A mobile robot's arm stands on a tower. This plate carries the tower on the cabinet's posts, and behind the tower it is the open deck under a wafer carrier.

In mm from the vehicle's centre, x rearward, y to the right:
- Posts below, M8 threads: (−85, ±288), (85, ±288), (150, ±288), (450, 0).
- Tower posts above, 40 square, M8: (±85, ±240).
- Panels above, M4 threads: (96, ±150), (±40, ±296). Panel below, M4: (149, ±150).
- Carrier seat, 280 × 370, centred at (310, −88), 6 above the plate. Its M5 screws come down at (185, −227), (185, 51), (391, −227), (391, 51). Its sensor lead needs a 16 hole at (398, −48).
- A wall's inner face stands at x = −108. Elsewhere stay within x = 470, y = ±310, rear corners R120.
- Cables and air pass down the tower.
- Tilting moment 450 N m.
- Wiped daily.
- 100 a year.

The tower's posts stand 48 mm inside the posts below, so the arm's moment bends the plate between them. With the arm reaching forward it puts 450 / (2 × 0.17) ≈ 1,320 N on each post, and that load acts 48 mm from the post below. The front posts stand on the narrowest strip, 53 mm from the plate's edge to the window. Less the 18 mm countersink that leaves 35 mm, and 1,320 N × 48 mm on a 35 mm strip 15 mm thick is 48 MPa, a fifth of the 240 MPa at which 6061-T6 yields. I keep the 15 mm for stiffness, since any give here is multiplied at the arm's end.

The plate is 6061-T6, cut by laser and then drilled, countersunk and tapped in a jig. It is anodised, because its rear half is an outside surface.

Screws into the lower posts are countersunk from above. One of them, at (450, 0), lies under the seat's edge, where an M8 cap head, 8 mm high, wouldn't fit in 6 mm. The tower's posts are screwed from below. The seat's screws go into M5 threads in the plate itself, so no nuts are needed underneath.

A window of 110 × 510 mm between the tower's posts passes cables and air.

The model, in CadQuery:

```python
"""Middle plate."""

import cadquery as cq

CLEARANCE = {4: 4.5, 8: 9}
SUNK = 0.2  # countersunk heads lie this far under the face
HALF_WIDTH = 310
HALF_LENGTH, CORNER, TOWER = 470, 120, 110
SHEET = 2
PLATE = 15
SEAT_FEET = [(x, y) for x in (-81, 125) for y in (-139, 139)]
SEAT_SENSOR = (-88, -40)
SEAT_LEAD = 16
REAR_SEAT = (310, -88)  # this seat is turned by 180 degrees
POST = 40
DOOR_POST_Y = HALF_WIDTH - SHEET - POST / 2
CABINET_POSTS = [(x, s * DOOR_POST_Y) for x in (-85, 85, 150) for s in (-1, 1)]
HINGE_POST = (HALF_LENGTH - POST / 2, 0)
TOWER_POSTS = [(x, y) for x in (-85, 85) for y in (-240, 240)]
SIDE_SCREWS = (-150, 150)
END_SCREWS = (-40, 40)
SCREW_IN = 14  # from a skin's face to the screws in its flange
BACKPLATE_X = 135


def countersunk(thread):
    """Hole diameter, countersink diameter and angle for a countersunk screw."""
    return CLEARANCE[thread], 2.24 * thread + 2 * SUNK, 90


def side_screws(side):
    return [(side * (TOWER - SCREW_IN), y) for y in SIDE_SCREWS]


def end_screws():
    return [(x, side * (HALF_WIDTH - SCREW_IN)) for side in (-1, 1) for x in END_SCREWS]


def backplate_screws():
    return [(BACKPLATE_X + SCREW_IN, y) for y in SIDE_SCREWS]


def on_rear_seat(points):
    return [(REAR_SEAT[0] - x, REAR_SEAT[1] - y) for x, y in points]


def make_middle_plate():
    left = SHEET - TOWER
    window = cq.Workplane("XY").rect(110, 510).extrude(PLATE).edges("|Z").fillet(20)
    plate = (
        cq.Workplane("XY", origin=(left, 0, 0))
        .box(HALF_LENGTH - left, 2 * HALF_WIDTH, PLATE, centered=(False, True, False))
        .edges("|Z and <X").fillet(1)
        .edges("|Z and >X").fillet(CORNER)
        .cut(window)
    )
    plate = (
        plate.faces(">Z").workplane(origin=(0, 0, 0))
        .pushPoints(CABINET_POSTS + [HINGE_POST]).cskHole(*countersunk(8))
    )
    plate = (
        plate.faces("<Z").workplane(origin=(0, 0, 0))
        .pushPoints(TOWER_POSTS).cskHole(*countersunk(8))
    )
    top = plate.faces(">Z").workplane(origin=(0, 0, 0))
    top = top.pushPoints(backplate_screws()).cskHole(*countersunk(4))
    top = (
        top.faces(">Z").workplane(origin=(0, 0, 0))
        .pushPoints(side_screws(1) + end_screws()).hole(CLEARANCE[4])
    )
    top = (
        top.faces(">Z").workplane(origin=(0, 0, 0))
        .pushPoints(on_rear_seat(SEAT_FEET)).hole(5)
    )
    return (
        top.faces(">Z").workplane(origin=(0, 0, 0))
        .pushPoints(on_rear_seat([SEAT_SENSOR])).hole(SEAT_LEAD)
    )


result = make_middle_plate()
```
